The core of a hand grip on a walking trainer's handrail.

- Foot: welded into a 14.2 mm socket in a ring round the rail. The foot sits 12 mm from the rail's axis, and the socket leans 8° forwards.
- Over it goes a bought foam grip: 14 mm bore, 28 mm outside, 130 mm long. It follows a gentle curve and starts 5 mm above the foot.
- The hand should be able to push forwards and bear down without cocking the wrist, so the upper end should point about 50° forwards of vertical.
- Load: 250 N from one hand, taken at the tip in the worst direction.
- The upper end must be closed.
- 400 a year, the same on both sides.

The foam grip fixes the outside at 14 mm, so the wall is what I can choose. The tip is about 128 mm from the foot, and 250 N there gives 32 N·m. Tube of 14 × 2 mm has a section modulus of 199 mm³, so it sees 161 MPa. S355 carries that with a factor of about two, and a stock plug closes the 10 mm bore.

The tube gets one bend. It rises straight for 72 mm, turns 42° forwards on a 50 mm radius, and ends in 26 mm of straight. With the socket's own 8° lean, the tip points 50° forwards. The radius is more than three times the tube's diameter, so the tube bends without collapsing and the foam follows it.

The centre line is 135 mm long, which is the grip's 130 mm plus the 5 mm left free for the socket and its weld. Both ends are cut square.

The part in CadQuery (millimetres):

```python
"""Grip post."""

import math

import cadquery as cq

TUBE_WALL = 2
STOUT_D = 14
STOUT_BORE = STOUT_D - 2 * TUBE_WALL
GRIP_RISE = 72
GRIP_TURN = 42
GRIP_BEND = 50
GRIP_TIP = 26


def bend_point(angle):
    """The point on the bend after a left turn by the angle."""
    a = math.radians(angle)
    return GRIP_BEND * (math.cos(a) - 1), GRIP_RISE + GRIP_BEND * math.sin(a)


turn = math.radians(GRIP_TURN)

path = (
    cq.Workplane("XY")
    .moveTo(0, 0)
    .lineTo(0, GRIP_RISE)
    .threePointArc(bend_point(GRIP_TURN / 2), bend_point(GRIP_TURN))
    .line(-GRIP_TIP * math.sin(turn), GRIP_TIP * math.cos(turn))
)

result = (
    cq.Workplane("XZ")
    .circle(STOUT_D / 2)
    .circle(STOUT_BORE / 2)
    .sweep(path)
)
```
